The power, signal and gas lines of a floor-standing welding robot plug in at the back of its base, and this plate carries the sockets there. It closes a window 160 mm wide and 80 mm high, centred 60 mm above the floor; six M5 threads stand round it, 89 mm to either side of the middle, at heights of 16, 60 and 104 mm. Measured from the middle and the floor, with plus to the left as one faces the plate from outside, it holds a power socket at (−6, 54) with a 57 mm shell and four M4 screws on a 49.2 mm square, a signal socket at (54, 54) with a 35 mm shell and four M3 screws on a 31.8 mm square, an M12 gas fitting at (−58, 40) and an M5 earth screw at (−58, 78). The socket flanges are 3 mm thick and are screwed on from outside. Plugs are pulled and pushed by hand in a dusty welding shop. We need 1,500 a year.

The plate has to close the window and give the sockets a firm hold, with their screws driven from outside. I make it from S235, laser cut, with the socket threads tapped in a jig, then tumbled and painted.

The threads settle the thickness. At 4 mm an M4 screw has 4/0.7 = 5.7 turns and an M3 has 8. In 2 mm sheet the M4 would have fewer than three. Tapping the plate itself saves eight nuts inside the box.

The outline is 196 × 112 mm with 5 mm corners, which laps the window by 18 mm at the sides and 16 mm above and below. Shell and gas holes are 0.6 mm over size, so the socket screws set the position. The six fixing holes and the earth hole are 5.5 mm. The paint is masked where the earth connection needs bare metal, and the eight socket threads are plugged before painting, or the paint would jam their screws.

CAD program (build123d, mm):

```python
"""Connector plate, lying flat and seen from inside the box: x runs across from the middle, y up from the floor, and z = 0 is the outer face."""

from collections import namedtuple
from build123d import *

Receptacle = namedtuple("Receptacle", "d square screws m")


def both(*spots):
    """Each spot and its mirror image across the first axis."""
    return [(u, side * v) for u, v in spots for side in (1, -1)]


GAS_NUT = (12, 18, 6)
CLEAR = {3: 3.4, 4: 4.5, 5: 5.5, 6: 6.6, 8: 9, 10: 11, 16: 18}
PLATE_SPOTS = [(y, z) for y in (-89, 89) for z in (16, 60, 104)]
PLATE, PLATE_T = (196, 112, 60), 4
POWER_SHELL = Receptacle(57, 63.5, 49.2, 4)
SIGNAL_SHELL = Receptacle(35, 41.3, 31.8, 3)
POWER_SOCKET, SIGNAL_SOCKET, GAS_INLET, EARTH_STUD = (-6, 54), (54, 54), (-58, 40), (-58, 78)


def disc(radius, spot=(0, 0)):
    return Face(Wire.make_circle(radius, Plane((*spot, 0))))


def pierce(spots, diameter):
    """Holes in the sketch that is being drawn."""
    add([disc(diameter / 2, spot) for spot in spots], mode=Mode.SUBTRACT)


def socket_spots(centre, socket):
    return [(centre[0] + u, centre[1] + v) for u, v in both((socket.screws / 2, socket.screws / 2), (-socket.screws / 2, socket.screws / 2))]


with BuildPart() as plate:
    with BuildSketch():
        with Locations((0, PLATE[2])):
            RectangleRounded(*PLATE[:2], 5)
        pierce(PLATE_SPOTS + [EARTH_STUD], CLEAR[5])
        pierce([GAS_INLET], GAS_NUT[0] + 0.6)
        for centre, socket in ((POWER_SOCKET, POWER_SHELL), (SIGNAL_SOCKET, SIGNAL_SHELL)):
            pierce([centre], socket.d + 0.6)
            pierce(socket_spots(centre, socket), socket.m)
    extrude(amount=PLATE_T)

result = plate.part
```
